In a robot's elbow, a gear wheel drives a tube shaft that runs forward to the wrist. This part joins the two and turns on two ball bearings, with another shaft running through it.

Distances are from the rear bearing's back face, forward.

- Bearings: 55 × 72 × 9 mm, at 0 to 9 and at 69 to 78.
- Wheel: bore 88 mm, 16 mm wide, at 11 to 27. The next wheel begins at 30.
- Tube shaft: external spline, module 1, 36 teeth, at 84 to 114. It must slide.
- Inside: a 34 mm coupling turns separately, from 10 to 77, and is drawn out rearward.
- Around it: a turning bore of 75 mm up to 69, then 65 mm from 78 to 127.
- Torque: 76 N m at peak, reversing.
- Greased.
- 150 a year.

The coupling inside decides the bore: 41 mm up to 79, which leaves 3.5 mm all round it. Under the bearings that still gives a 7 mm wall. From there to the end at 123 the bore closes to a broached spline. This is 44 mm long, so the shaft's 30 mm stay engaged while it slides. A small cone at the mouth guides the shaft in.

The wheel sits on a thick collar against a 93 mm shoulder that ends 1 mm short of the next wheel. I shrink it on with 0.06 mm, because a key would push it off centre. At a friction of 0.12, 76 N m needs only about 3 MPa on the seat.

The stock is 100 mm C45 bar, drilled through. Stocked thick-walled tube of that size has a bore of 50 mm or more, too wide for the spline's 34.5 mm. The part is turned and broached, and both bearing seats and the wheel's seat are ground in one holding, so the gear runs true to its bearings.

The front bearing's ring comes onto its seat over a 0.5 mm step at 81, and would catch on a sharp edge there. A cone 0.5 mm deep, from 79 to 81, leads it on and is 1 mm clear of the bearing.

The model, in CadQuery:

```python
"""J5 hub."""

import math
import cadquery as cq

LEAD_IN = 0.5
SNUG = 0.01  # of bearing rings
SHRINK = 0.06  # of wheels, pins and bushes that are shrunk in


def polar(radius, angle):
    return radius * math.cos(math.radians(angle)), radius * math.sin(math.radians(angle))


BACKLASH = 0.06  # taken off each tooth
PRESSURE_ANGLE = 20


def half_tooth(module, teeth, radius):
    """Half the angle that an involute tooth covers at a radius, in degrees."""
    pitch, pressure = module * teeth / 2, math.radians(PRESSURE_ANGLE)
    roll = math.acos(min(1, pitch * math.cos(pressure) / radius))
    return math.degrees((math.pi * module - 2 * BACKLASH) / 4 / pitch + math.tan(pressure) - pressure - math.tan(roll) + roll)


def section(module, teeth, bore):
    """The corners of its broach."""
    pitch = module * teeth / 2
    flank = [(r, half_tooth(module, teeth, r) + math.degrees(BACKLASH / 2 / pitch)) for r in (bore / 2 - 0.2, pitch, pitch + 1.25 * module)]
    return [polar(r, 360 * k / teeth + side * angle) for k in range(teeth) for side in (-1, 1) for r, angle in flank[::-side]]


HUB_BEARING = (55, 72, 9)
WHEEL_BORE = 88
MODULE, TEETH, BORE = 1, 36, 34.5
SPLINE_MOUTH = (1, 1)
LENGTH = 123

bearing_seat = (HUB_BEARING[0] + SNUG) / 2
wheel_seat = (WHEEL_BORE + SHRINK) / 2

# corners (radius, z)
outside = [
    (bearing_seat - LEAD_IN, 0),
    (bearing_seat, LEAD_IN),
    (bearing_seat, 9),
    (30 - LEAD_IN, 9),
    (30, 9 + LEAD_IN),
    (30, 11),
    (wheel_seat - LEAD_IN, 11),
    (wheel_seat, 11 + LEAD_IN),
    (wheel_seat, 27),
    (46.5 - LEAD_IN, 27),
    (46.5, 27 + LEAD_IN),
    (46.5, 29 - LEAD_IN),
    (46.5 - LEAD_IN, 29),
    (30, 29),
    (30, 69 - LEAD_IN),
    (30 - LEAD_IN, 69),
    (bearing_seat, 69),
    (bearing_seat, 81 - 2),  # its cone leads the front bearing's ring onto the seat
    (bearing_seat - 0.5, 81),
    (27, 81),
    (27, LENGTH - LEAD_IN),
    (27 - LEAD_IN, LENGTH),
]
inside = [
    (20.5 + LEAD_IN, 0),
    (20.5, LEAD_IN),
    (20.5, 79),
    (BORE / 2 + LEAD_IN, 79),
    (BORE / 2, 79 + LEAD_IN),
    (BORE / 2, LENGTH - SPLINE_MOUTH[1]),
    (BORE / 2 + SPLINE_MOUTH[0], LENGTH),
]

hub = (
    cq.Workplane("XZ")
    .polyline(outside + inside[::-1])
    .close()
    .revolve(360, (0, 0), (0, 1))
)

broach = (
    cq.Workplane("XY")
    .workplane(offset=-1)
    .polyline(section(MODULE, TEETH, BORE))
    .close()
    .extrude(LENGTH + 2)
)

result = hub.cut(broach)
```
